In a robot's gripper each finger hangs on a driven crank and on this idle link, which keeps it parallel. Sixty are needed a year, two a robot. It swings on 8 mm pins, one in the palm and one in the finger, 80 mm apart like the crank's; both sit in slots 16 mm wide. The swing is 58°. With the jaws shut, the crank's edge comes within 12 mm of the line between the link's pins. The worst push along the link is 4.1 kN, when the finger grips at its very tip with the actuator at its peak. Mud gets in, and nobody greases it.

Strength is easy here; fit matters more. The link is a plain bar with round ends, milled from 7075-T6 plate in two set-ups and anodised black.

It is 18 mm wide, 9 mm each side of the pins' line, so it passes the crank with 3 mm. I make it 15.6 mm thick, nearly the full slot. The 0.2 mm left on each side lets it swing with some dirt in, while its broad faces keep the finger from tilting sideways.

The bores are 8.1 mm, a running fit that turns dry on the pins. At 4.1 kN each bears 4,100 / (8 x 15.6) = 33 MPa, and the bar between them sees 15 MPa. It is short and thick, so buckling is no concern. With both ends alike it can't be fitted the wrong way round.

The model, in FreeCAD:

```python
"""Jaw link."""

import FreeCAD as App
import Part
from FreeCAD import Vector

LINK_THICK = 15.6
LINK_LENGTH = 80

low = -LINK_THICK / 2

# The outline: two round ends of radius 9 joined by straight sides
outline = Part.Wire([
    Part.LineSegment(Vector(0, -9, low), Vector(LINK_LENGTH, -9, low)).toShape(),
    Part.Arc(Vector(LINK_LENGTH, -9, low), Vector(LINK_LENGTH + 9, 0, low), Vector(LINK_LENGTH, 9, low)).toShape(),
    Part.LineSegment(Vector(LINK_LENGTH, 9, low), Vector(0, 9, low)).toShape(),
    Part.Arc(Vector(0, 9, low), Vector(-9, 0, low), Vector(0, -9, low)).toShape(),
])
link = Part.Face(outline).extrude(Vector(0, 0, LINK_THICK))

# A pin hole through each end
for x in (0, LINK_LENGTH):
    link = link.cut(Part.makeCylinder(8.1 / 2, LINK_THICK + 2, Vector(x, 0, low - 1)))

result = link
Part.show(result)
```
